Design the plate on which a customer's workpiece and clamps rest while a laser welds them. It is changed with every job and must come back to the same place without the robot being taught again.

It lies on a flat aluminium fixture plate. From the middle of the nest, that plate has M6 threads at ±125 mm across and ±50 mm in depth. Two 5 mm dowels stand 3 mm proud at ±113 mm across and 50 mm toward the operator. The fixture plate extends 210 mm to each side, 131 mm to the rear and 224 mm to the front.

Workpiece bases measure up to 210 × 120 mm; with clamps they weigh 300 N. Expect spatter, heat and wiping with solvents. Yearly need: 120.

Since the fixture plate supports it all over, the nest needs little stiffness of its own, and a flat sheet is enough. I choose 304 stainless, 3 mm thick: it needs no coating that heat or spatter could spoil, and the dowels end flush with its top.

It measures 285 × 138 mm. That leaves 17 mm or more from the screws' centres to the edges, and 239 mm between the heads of the M6 button screws for a 210 mm base.

Outline and the four 6.6 mm screw holes are laser-cut, since the screws only hold it down. The dowel features are cut on the mill, because they set the position. One is a hole reamed to 5.02 mm, +0.01/0. The other is a slot 5.02 mm wide with 0.5 mm of travel to each side along the line to the first, so it fixes the angle without fighting the hole's spacing.

A plate that is changed with every job must slide on and off its dowels. Ground to m6, these measure 5.004 to 5.012 mm, so a 5 mm H7 hole could grip one by up to 0.012 mm. The 5.02 mm hole leaves 0.008 to 0.026 mm of play.

With its mounting holes alone, only the bare plate would come back to its place, and not the workpiece. So the nest takes three locating pins, two against the rear long side of the workpiece's base and one against its left short side, and has four M5 threads for the clamps, 15 mm beyond the short sides. All are cut in one setting with the dowel hole and slot. The model has them for the largest base, 210 × 120 mm; for a smaller one, its size is entered as BASE before the nest is made, and pins and threads move in with it. The pins are 5 mm, m6, and 12 mm long, and are pressed into holes reamed to 4.99 mm, +0.01/0, which grip them by 0.004 to 0.022 mm. They stand 9 mm over the sheet. Pins and screws must not stand out below the sheet.

A clamp's screw pulls the sheet up between the base and the clamp's heel, some 30 mm apart. It is tightened to 0.8 N m at most, which pulls with about 800 N. Across a strip 30 mm wide, less the 5 mm thread, that makes 160 MPa, and 304 yields at 205.

The model, in build123d:

```python
"""Nest. Its middle, from which the brief measures, lies at x = 0, y = 454; the operator stands toward -y, and the underside is z = 0."""

import math
from functools import cache
from build123d import *

def polar(radius, angle, centre=(0, 0)):
    return (centre[0] + radius * math.cos(math.radians(angle)), centre[1] + radius * math.sin(math.radians(angle)))


def corners(a, b, centre=(0, 0)):
    return [(centre[0] + i * a, centre[1] + j * b) for i in (-1, 1) for j in (-1, 1)]


LEAD_IN = 0.5  # chamfer on shaft ends, spigots and seats
SLIP = 0.04  # a spigot in its seat
TIGHT = 0.01  # a locating pin's hole is so much narrower than the pin
BOND = 0.02  # hole and slot are so much wider than their dowels
DOWEL_SLOT = 0.5  # a dowel's slot allows so much to each side, along the line to the other dowel
PITCH = {3: 0.5, 4: 0.7, 5: 0.8, 6: 1, 8: 1.25, 10: 1.5, 12: 1.75, 16: 2, 20: 2.5}
CLEARANCE = {3: 3.4, 4: 4.5, 5: 5.5, 6: 6.6, 8: 9, 10: 11, 16: 17.5}
NEST, NEST_Y, NEST_SCREWS = (285, 138, 3), 454, (125, 50)
NEST_DOWELS = ((-113, 404), (113, 404))
BASE, PIN_D = (210, 120), 5  # the workpiece's base, here the largest, and the pins that it is pushed against
WAYS = {sign + name: Vector(*(float(sign + "1") * (k == i) for k in range(3))) for i, name in enumerate("XYZ") for sign in "+-"}
ALONG_X = Location(Plane.YZ)  # an outline in y, z that rises along x
AGAINST_Y = Location(Plane.XZ)  # an outline in x, z that rises along -y
MACHINING = {}  # for each piece: its blank, and the list of what is drilled, tapped, bored and faced in it


def spots(way, level, points=((0, 0),), frame=Location()):
    """Places on a face that looks along way and lies at that level; points give the two other coordinates."""
    k = "XYZ".index(way[1])
    return [frame * Location(Plane((*p[:k], level, *p[k:]), (0, 1, 0) if k == 0 else (1, 0, 0), WAYS[way])) for p in points]


def spot(way, level, point=(0, 0), frame=Location()):
    return spots(way, level, [point], frame)[0]


def hull(circles, grow=0):
    """The outline that a band takes round circles (x, y, radius), listed anticlockwise; one of negative radius presses on it from outside."""
    circles = [(x, y, r + grow) for x, y, r in circles]
    pairs = list(zip(circles, circles[1:] + circles[:1]))
    out = [math.degrees(math.atan2(b[1] - a[1], b[0] - a[0]) - math.acos((a[2] - b[2]) / math.dist(a[:2], b[:2]))) for a, b in pairs]
    edges = []
    for (a, b), before, after in zip(pairs, out[-1:] + out, out):
        edges.append(Edge.make_three_point_arc(*(polar(a[2], before + ((after - before) % 360 - 360 * (a[2] < 0)) * f, a) for f in (0, 0.5, 1))))
        edges.append(Edge.make_line(polar(a[2], after, a), polar(b[2], after, b)))
    return Face(Wire(edges))


def profile(points, chamfer=LEAD_IN):
    """Half the section of a round piece from (diameter, z) points, with its square outer corners chamfered."""
    points = [Vector(d / 2, 0, z) for d, z in points]
    triples = list(zip(points[-1:] + points, points, points[1:] + points[:1]))
    sense = sum(p.cross(b).Y for _, p, b in triples)
    result = []
    for a, p, b in triples:
        u, v = (p - a).normalized(), (b - p).normalized()
        size = min(chamfer, 0.4 * (p - a).length, 0.4 * (b - p).length)
        result += [p - u * size, p + v * size] if size and p.X > 0 and abs(u.dot(v)) < 0.01 and u.cross(v).Y * sense > 0 else [p]
    return Face(Wire.make_polygon(result))


def stepped(outside, inside=None, chamfer=LEAD_IN):
    """A profile from lists [z, diameter, z, diameter, ..., z] of the steps outside and inside."""
    walk = lambda steps: [(steps[k], z) for k in range(1, len(steps), 2) for z in (steps[k - 1], steps[k + 1])]
    return profile(walk(outside) + walk(inside or [outside[0], 0, outside[-1]])[::-1], chamfer)


def machine(piece, kind, places, cutter, **sizes):
    if not hasattr(piece, "blank"):
        piece.blank, piece.cuts = piece.part, []
    piece.cuts += [dict(kind=kind, at=place, **sizes) for place in places]
    add([place * cutter for place in places], mode=Mode.SUBTRACT, clean=False)


def bit(steps, above):
    return Solid.revolve(stepped([above, *steps], chamfer=0), 360, Axis.Z)


def tap(piece, places, size, depth, through=False, pitch=None, above=1):
    """A thread, drawn at its major diameter; a blind one is drilled three pitches deeper, a through one is tapped two pitches past the wall."""
    pitch = pitch or PITCH[size]
    core = round(size - pitch + 0.001, 1)
    steps = [size, -depth - 2 * pitch, core, -depth - 4 * pitch] if through else [size, -depth, core, -depth - 3 * pitch]
    machine(piece, "tap", places, bit(steps, above), d=size, core=core, pitch=pitch, depth=depth, through=through, above=above)


def before_reaming(diameter):
    return round(diameter) - (0.2 if diameter < 13 else 0.5)


def ream(piece, places, diameter, depth, through=False, above=1):
    steps = [diameter, -depth - 1] if through else [diameter, -depth, before_reaming(diameter), -depth - 2]
    machine(piece, "ream", places, bit(steps, above), d=diameter, depth=depth, through=through, above=above)


def pocket(piece, place, region, depth, above=1):
    """A milled pocket or, with no depth, a milled face; region is drawn in the piece's own coordinates, on that face."""
    way = Plane(place).z_dir
    cutter = place.inverse() * Solid.extrude(Pos(way * above) * region, -way * (depth + above))
    machine(piece, "pocket", [place], cutter, region=region, depth=depth, above=above)


def face_at(way, level):
    return {"X": ALONG_X * Pos(0, 0, level), "Y": AGAINST_Y * Pos(0, 0, -level), "Z": Pos(0, 0, level)}[way[1]]


def slot(piece, way, level, centre, angle, travel, width, depth, frame=Location()):
    """A milled slot in which a screw or spigot can be shifted by travel to each side, at that angle."""
    ends = hull([(*polar(side * travel, angle, centre), width / 2) for side in (1, -1)])
    pocket(piece, spot(way, level, frame=frame), frame * face_at(way, level) * ends, depth)


def dowel_seats(piece, way, level, points, diameter, depth, through=False, piloted=False, frame=Location(), play=0):
    """Takes two dowels: a reamed hole locates the piece and a slot clocks it. Where a pilot locates it, both are slots. Play widens the hole of a piece that is often changed."""
    first, second = points
    angle = math.degrees(math.atan2(second[1] - first[1], second[0] - first[0]))
    if not piloted:
        ream(piece, spots(way, level, [first], frame), diameter + play, depth, through)
    for centre in points if piloted else [second]:
        slot(piece, way, level, centre, angle, DOWEL_SLOT, diameter + (SLIP if piloted else BOND), depth + 0.5, frame)


def finished(piece):
    result = piece.part
    MACHINING[id(result)] = (piece.blank, piece.cuts)
    return result


def flat_sheet(size, holes, at=(0, 0)):
    """A flat plate; holes maps each diameter to its places."""
    with BuildPart() as plate:
        with BuildSketch():
            with Locations(at):
                RectangleRounded(*size[:2], 3)
            for diameter, points in holes.items():
                with Locations(*points):
                    Circle(diameter / 2, mode=Mode.SUBTRACT)
        extrude(amount=size[2])
    return plate.part


NEST_HOLES = corners(*NEST_SCREWS, (0, NEST_Y))
BASE_PINS = [(side * BASE[0] / 3, NEST_Y + (BASE[1] + PIN_D) / 2) for side in (-1, 1)] + [(-(BASE[0] + PIN_D) / 2, NEST_Y)]  # two behind the base, one on its left
CLAMP_HOLES = corners(BASE[0] / 2 + 15, 25, (0, NEST_Y))


@cache
def make_nest():
    with BuildPart() as nest:
        add(flat_sheet(NEST, {CLEARANCE[6]: NEST_HOLES}, (0, NEST_Y)))
        dowel_seats(nest, "+Z", NEST[2], NEST_DOWELS, 5, NEST[2], through=True, play=BOND)
        ream(nest, spots("+Z", NEST[2], BASE_PINS), PIN_D - TIGHT, NEST[2], through=True)
        tap(nest, spots("+Z", NEST[2], CLAMP_HOLES), 5, NEST[2], through=True)
    return finished(nest)


result = make_nest()
```
